- Drives a 3M toothed belt, 15 mm wide, from a servo motor's shaft; 28 teeth.
- Datum: a plane 4 mm ahead of the motor's spigot, on the shaft's axis, z away from the motor.
- Shaft: 14 h6, ends at z = 23. Its key is 5 mm wide, reaches 9 mm from the axis and lies from z = 1 to 21, with rounded ends.
- Belt's middle at z = 16.25.
- Two side rings keep the belt on: bore 22.2 mm, 0.91 mm thick. They bear on the ends of the teeth and must be held there for good.
- Loads: 3.8 N m at peak, both ways; 245 N belt pull.
- It must not creep along the shaft, and must come off for service.
- Room: z = 0 to 31.
- 20,000 a year, at low cost.

Cutting 28 teeth on each of 20,000 pulleys would cost too much, so the teeth come with the bar: extruded 6061-T6, 26 mm across with grooves 1.2 mm deep. It is sawn, turned, broached and tapped.

The toothed part is 17.5 mm wide, 2.5 mm more than the belt. At each end a 22 mm seat takes a side ring, and a 0.5 mm lip is staked out to 22.8 mm over it.

The key carries the torque. With 3.8 / 0.007 = 543 N on 15 x 2 mm, the pressure is 18 MPa, low for this alloy. Two M4 set screws in the 21 mm hub stop creep and let the pulley come off. The hub's 3.5 mm wall gives them five turns of thread.

At the corners of the keyway the hub is only 0.9 mm thick. I accept this because most of the key lies under the thicker toothed part.

The model, in CadQuery:

```python
"""Pulley."""

import math

import cadquery as cq

KEY_W = 5
TEETH, PULLEY_D, GROOVE_DEPTH, GROOVE_R = 28, 26, 1.2, 0.9
PULLEY_BORE = 14
PULLEY_HUB_D = 21
PULLEY_KEYWAY = 9.3
TEETH_FROM, TEETH_TO, SET_SCREW_D, SET_SCREW_AT, SET_SCREW_ANGLES = 7.5, 25, 4, 3.2, (135, 225)
RIM_SEAT = 22
RIM_T = 0.91
LIP = 0.5
UPSET = 0.4
PULLEY_L = TEETH_TO + RIM_T + LIP


def half_section(*points):
    """The section of a round piece, from (diameter, z) corners."""
    return cq.Workplane("XZ").polyline([(d / 2, z) for d, z in points]).close()


def pulley_teeth():
    length = TEETH_TO - TEETH_FROM
    return (
        cq.Workplane("XY", origin=(0, 0, TEETH_FROM))
        .circle(PULLEY_D / 2)
        .extrude(length)
        .polarArray(PULLEY_D / 2 - GROOVE_DEPTH + 2, 0, 360, TEETH)
        .slot2D(4, 2 * GROOVE_R)
        .cutBlind(length)
        .edges("|Z")
        .filter(lambda e: math.hypot(e.Center().x, e.Center().y) > PULLEY_D / 2 - 0.1)
        .fillet(0.2)
    )


inner, outer = TEETH_FROM - RIM_T - LIP, TEETH_TO + RIM_T
staked_d = RIM_SEAT + 2 * UPSET

pulley = (
    half_section((0, 0), (PULLEY_HUB_D - 0.6, 0), (PULLEY_HUB_D, 0.3), (PULLEY_HUB_D, inner),
                 (staked_d, inner), (staked_d, inner + LIP), (RIM_SEAT, inner + LIP),
                 (RIM_SEAT, outer), (staked_d, outer), (staked_d, PULLEY_L), (0, PULLEY_L))
    .revolve(360, (0, 0, 0), (0, 1, 0))
    .union(pulley_teeth())
    .cut(cq.Workplane("XY").circle(PULLEY_BORE / 2).extrude(PULLEY_L))
    .cut(cq.Workplane("XY").box(PULLEY_KEYWAY, KEY_W, PULLEY_L, centered=(False, True, False)))
)

set_screw = cq.Workplane("YZ", origin=(0, 0, SET_SCREW_AT)).circle(SET_SCREW_D / 2).extrude(PULLEY_D)
for angle in SET_SCREW_ANGLES:
    pulley = pulley.cut(set_screw.rotate((0, 0, 0), (0, 0, 1), angle))

result = pulley
```
